We need a small pad that keeps a sliding foot where the user sets it, on an aquarium light. The foot's guide bar runs in an aluminium slot 4.2 mm wide, and each foot has two bars.

The pad sits in a notch across the bar, open at the top and to both sides. The notch is 6.7 long at its floor and barely wider at its mouth. The slot's ceiling lies 4.3 above the notch's floor. The bar is just over 3 thick there, and the pad should not rub on the slot's side walls. It has to stay in the notch while the foot is handled, then enter the slot's square sawn end without being sheared off.

Aim for roughly 7 N against the ceiling, kept up for years in damp, warm air. The foot is moved only now and then. Yearly need: 40,000.

Rubber suits this better than a moulded spring: it grips as well as presses, and it forgives scatter in the slot's height. EPDM of 70 Shore A stands damp and warmth.

The pad is 5 high in a room of 4.3, a squeeze of 0.7 or 14%. At 50 Shore A and 3 mm thick, that would give about 7 N. But that is the force when new: rubber held squeezed for years slackens by perhaps a third, which would leave some 4.7 N, short of the need. The pad is therefore of 70 Shore A and 2 mm thick. Its modulus is about 5.5 MPa against 2.5, so it presses with 7 × 2 / 3 × 5.5 / 2.5 = 10.3 N when new and some 6.8 N after years, roughly the 7 N to be kept up. The foot slides more stiffly at first, which matters little as it is moved only now and then. Samples should confirm both forces, the second after ageing under squeeze.

The pad's base is 7 long in the 6.7 notch, so it is pinched and stays in during assembly.

The sides stand straight to 3.8, then slope in to a crown 2 long. The slot's edge, at 4.3, therefore meets a ramp and not a corner. Both sides are ramped alike, so with its crown up the pad fits either way round. Corners have a 0.5 mm radius.

With one profile and an even thickness of 2 mm, the pad is die-cut from sheet. That thickness also keeps it within the bar, even when it is squeezed. Rubber keeps its volume, so the pad then bulges to about 2 / 0.86 = 2.3, well within the bar if it is set midway across. A pad 3 mm thick would bulge to as much as 3 / 0.86 = 3.5, and rub on a side wall when the bar runs against it.

The model, in OpenSCAD:

```openscad
// Friction pad. Pinched in the guide bar's notch and shut in by the slot. Its crown rubs on the ceiling; the ramps lead it in at the sawn end.

$fn = 96;

ROOT_R = 0.5;
PAD_W = 7;
PAD_H = 5;
PAD_T = 2; // EPDM of 70 Shore A
PAD_CROWN = 2;
PAD_RAMP = 1.2;
PAD_SIDE = [[PAD_W / 2, 0], [PAD_W / 2, PAD_H - PAD_RAMP], [PAD_CROWN / 2, PAD_H]];
PAD_OUTLINE = concat(
    PAD_SIDE,
    [for (i = [len(PAD_SIDE) - 1 : -1 : 0]) [-PAD_SIDE[i][0], PAD_SIDE[i][1]]]
);

module pad() {
    linear_extrude(height = PAD_T)
        offset(r = ROOT_R)
            offset(delta = -ROOT_R)
                polygon(PAD_OUTLINE);
}

pad();
```
